- Joins a servo motor to a strain-wave reducer, and closes the front of the wrist housing that the motor hangs in.
- Datum: the housing's front face, which is also the motor's flange face. The reducer's seat must lie 12 mm ahead of it.
- Housing: a 62 mm square opening with 13 mm corner radii.
- Motor: 40 mm spigot, 3 mm high; four M4 holes on a 63 mm circle, flange 8 mm thick.
- Reducer: 88 mm case, 56 mm pilot 3 mm long, and eight M4 holes on an 80 mm circle in a 10 mm flange. The holes stand in four pairs, 15° to each side of the middle of each side of the housing's opening.
- Motor and reducer must share one axis. The reducer side holds grease; the housing must stay clean. The motor brings a shaft seal and a 43 × 1.5 mm O-ring in its flange face, the reducer a 59 × 1.5 mm O-ring in its seat; both need a plain, flat face on the plate.
- Peak torque 73 N m, reversing.
- The last axis's zero position is gauged from this piece.
- 1,500 needed each year.

Concentricity comes first, so the plate is a turned disc with both pilots bored in one chucking: 40 mm for the motor, 8 mm deep, and 56 mm for the reducer, 4 mm deep. It is 88 mm across, flush with the reducer's case, and 12 mm thick. 6061-T6 machines well and is light at the end of an arm.

The motor is screwed on first, into blind M4 threads, so no grease creeps along them. The reducer's eight long screws then pass through the plate into the housing. They need 73 / (8 × 0.04 × 0.15) = 1.5 kN each to hold the peak by friction, which is little for M4.

Two 4 mm dowels place the plate on the housing. One stands in a slot, so their spacing may vary. An O-ring groove runs round the square opening. A 4 mm reamed hole in the rim takes the zero gauge.

CAD program (FreeCAD, mm):

```python
"""J6 motor plate."""

import math
import FreeCAD as App
import Part
from FreeCAD import Vector


def polar(radius, angle, centre=(0, 0)):
    return centre[0] + radius * math.cos(math.radians(angle)), centre[1] + radius * math.sin(math.radians(angle))


def ring(circle, angles, centre=(0, 0)):
    return [polar(circle / 2, a, centre) for a in angles]


def evenly(count, first=0):
    return [first + 360 * k / count for k in range(count)]


X, Z = Vector(1, 0, 0), Vector(0, 0, 1)
PITCH = {4: 0.7}
CLEARANCE = {4: 4.5}
DRILL_POINT = 140
DOWEL_SLOT = 0.5  # a piece is centred by its pilot or by one dowel, and clocked by a dowel in a slot of its width, so that their distance may scatter
GROOVE_DEPTH = 0.8
COVER_CORD, COVER_GROOVE, SEAL_LAND = 1.5, 2, 2.5  # a cover seats metal to metal; its O-ring lies this far outside the room
MOTOR_SPIGOT, MOTOR_CIRCLE, MOTOR_FLANGE = 40, 63, 8
J6_CASE = 88
J6_PILOT = 56
PLATE_THICK = 12
WRIST_ROOM = (62, 13)  # side, corner radius
SCREW = 4
MOTOR_SCREW_LENGTH = 14
DOWEL, DOWEL_LENGTH = 4, 10
ZERO_DEPTH = 5
EDGE = 0.5

J6_MOTOR_SCREWS = ring(MOTOR_CIRCLE, evenly(4, 45))
J6_CASE_SCREWS = ring(80, [a + k for a in evenly(4) for k in (-15, 15)])
PLATE_DOWELS = ring(78, (90, 270))


def drill_tip(d, point=DRILL_POINT):
    return d / 2 / math.tan(math.radians(point / 2))


def stepped_hole(at, d, deep, core, drilled):
    """A blind hole up from z = 0, with a narrower core and the drill's tip at its end."""
    u, v = at
    return Part.makeCylinder(d / 2, deep, Vector(u, v, 0)).multiFuse([
        Part.makeCylinder(core / 2, drilled - deep, Vector(u, v, deep)),
        Part.makeCone(core / 2, 0, drill_tip(core), Vector(u, v, drilled)),
    ])


def rounded_prism(by, height):
    """The wrist's room, grown all around, up from z = 0."""
    side, r = WRIST_ROOM[0] + 2 * by, WRIST_ROOM[1] + by
    block = Part.makeBox(side, side, height, Vector(-side / 2, -side / 2, 0))
    upright = [e for e in block.Edges if e.BoundBox.ZLength > height / 2]
    return block.makeFillet(r, upright)


def slot(at, half, d, deep):
    """A slot along y, up from z = 0; half is from its middle to the centre of either end."""
    u, v = at
    r = d / 2
    low, high = v - half, v + half
    outline = Part.Wire([
        Part.LineSegment(Vector(u + r, low, 0), Vector(u + r, high, 0)).toShape(),
        Part.Arc(Vector(u + r, high, 0), Vector(u, high + r, 0), Vector(u - r, high, 0)).toShape(),
        Part.LineSegment(Vector(u - r, high, 0), Vector(u - r, low, 0)).toShape(),
        Part.Arc(Vector(u - r, low, 0), Vector(u, low - r, 0), Vector(u + r, low, 0)).toShape(),
    ])
    return Part.Face(outline).extrude(Z * deep)


# turned plate, with a lead-in at every outer corner
pilot_floor = PLATE_THICK - 4
plate = Part.makeCylinder(J6_CASE / 2, PLATE_THICK)
plate = plate.cut(Part.makeCylinder(MOTOR_SPIGOT / 2, PLATE_THICK + 2, Vector(0, 0, -1)))
plate = plate.cut(Part.makeCylinder(J6_PILOT / 2, PLATE_THICK, Vector(0, 0, pilot_floor)))
corners = [
    e for e in plate.Edges
    if isinstance(e.Curve, Part.Circle)
    and not (abs(e.Curve.Radius - J6_PILOT / 2) < 0.01 and abs(e.Curve.Center.z - pilot_floor) < 0.01)
]
plate = plate.makeChamfer(EDGE, corners)

# clearance holes for the case screws
for u, v in J6_CASE_SCREWS:
    plate = plate.cut(Part.makeCylinder(CLEARANCE[SCREW] / 2, PLATE_THICK + 2, Vector(u, v, -1)))

# tapped holes for the motor screws
pitch = PITCH[SCREW]
thread = math.ceil(MOTOR_SCREW_LENGTH - MOTOR_FLANGE + 2 * pitch)
drilled = math.ceil(thread + 2.5 * pitch)
for at in J6_MOTOR_SCREWS:
    plate = plate.cut(stepped_hole(at, SCREW, thread, round(SCREW - pitch, 1), drilled))

# blind dowel holes, the last one a slot
deep = DOWEL_LENGTH / 2 + 0.5
plate = plate.cut(stepped_hole(PLATE_DOWELS[0], DOWEL, deep, DOWEL - 0.2, deep + 1))
plate = plate.cut(slot(PLATE_DOWELS[1], DOWEL_SLOT, DOWEL, deep))

# the O-ring's groove in the joint face, z = 0
groove = rounded_prism(SEAL_LAND + COVER_GROOVE / 2, GROOVE_DEPTH * COVER_CORD)
groove = groove.cut(rounded_prism(SEAL_LAND - COVER_GROOVE / 2, COVER_CORD))
plate = plate.cut(groove)

# zero hole in the rim
plate = plate.cut(Part.makeCylinder(DOWEL / 2, ZERO_DEPTH, Vector(J6_CASE / 2 + 0.5 - ZERO_DEPTH, 0, PLATE_THICK / 2), X))

result = plate
Part.show(result)
```
